The last gear in a small robot's wheel drive sits on the end of the wheel's axle and turns it. Distances run outward along the axle from the inner thrust collar's face.

- Axle: steel, 3.4 mm across and knurled at this end, with a shoulder up to 4 mm at 6.2 mm.
- Driving gear: PA6, 10 teeth, module 0.5, 20 degree pressure angle, its axis 10.5 mm from the axle's, with teeth from 0.2 to 3.6 mm. The reduction is 3.2 to 1.
- The thrust collar is 6.8 mm across. A bearing boss of the same size faces it at 6.4 mm.
- The gear must stay fast on the axle without a key or screw.
- Torque: 24 N mm from the motor, and 45 N mm when a child pushes the robot with its drive locked.
- Yearly need: 20,000.

A ratio of 3.2 on a 10-tooth gear sets 32 teeth, 16 mm on the pitch circle. I make them 3 mm wide, from 0.2 to 3.2 mm, all within the driving teeth. At 45 N mm the tooth force is 45/8 = 5.6 N, and the root stress 5.6/(3 x 0.5 x 0.36) = 10 MPa.

Three millimetres would be a short seat on the axle, so a 6.8 mm hub carries the bore on to 6 mm. The hub ends against the axle's shoulder, which sets the gear's place when it is pressed on. It also matches the collar and the boss, so thrust is taken near the axle with 0.2 mm of play at each side, and the teeth stay off the housing.

The bore is 3.32 mm, 0.08 mm under the axle, and the knurl bites into it. A hub wall of about 1.7 mm backs this grip. The gear is moulded in acetal, which runs well against PA6.

CAD program (build123d, mm):

```python
"""Axle gear. z points inward along the axle, and the inner thrust collar's face lies at z = 9."""

from math import acos, cos, degrees, pi, radians, sin, sqrt
from build123d import *

GRIP = 0.08
PLAY = 0.2  # clearance of moulded running fits
AXLE_END_D = 3.4  # the step behind it stops the gear
MODULE = 0.5
PRESSURE = 20
BACKLASH = 0.12
AXLE_TEETH = 32
GEAR_STEP = 5.6
GEAR_TOP = 8.8
AXLE_HUB = (6.8, 6)  # of the axle's gear: diameter and length
DOWN = (Align.CENTER, Align.CENTER, Align.MAX)


def polar(radius, angle, about=(0, 0)):
    return about[0] + radius * cos(radians(angle)), about[1] + radius * sin(radians(angle))


class Teeth(BaseSketchObject):
    """An involute spur gear with a tooth on +x."""

    def __init__(self, teeth, module=MODULE):
        pitch_r = module * teeth / 2
        base_r, root_r, tip_r = pitch_r * cos(radians(PRESSURE)), pitch_r - 1.25 * module, pitch_r + module
        involute = lambda r: degrees(sqrt((r / base_r) ** 2 - 1) - acos(base_r / r))
        half = lambda r: degrees((pi / 2 - BACKLASH) / teeth) + involute(pitch_r) - involute(r)
        radii = [base_r + (tip_r - base_r) * (k / 4) ** 1.5 for k in range(5)]
        edges = []
        for k in range(teeth):
            middle, step = 360 * k / teeth, 360 / teeth
            rise, fall = ([polar(r, middle + side * half(r)) for r in radii] for side in (-1, 1))
            foot, heel = (polar(root_r, middle + side * half(base_r)) for side in (-1, 1))
            edges += [Edge.make_line(foot, rise[0]), Edge.make_spline([Vector(p) for p in rise]), Edge.make_line(rise[-1], fall[-1]),
                      Edge.make_spline([Vector(p) for p in fall[::-1]]), Edge.make_line(fall[0], heel),
                      Edge.make_line(heel, polar(root_r, middle + step - half(base_r)))]
        super().__init__(Face(Wire(edges)))


with BuildPart() as gear:
    with BuildSketch(Plane.XY.offset(GEAR_STEP + PLAY)):
        Teeth(AXLE_TEETH)
    extrude(amount=GEAR_TOP - GEAR_STEP - PLAY)
    with Locations((0, 0, GEAR_TOP)):
        Cylinder(AXLE_HUB[0] / 2, AXLE_HUB[1], align=DOWN)
    Hole((AXLE_END_D - GRIP) / 2)

result = gear.part
```
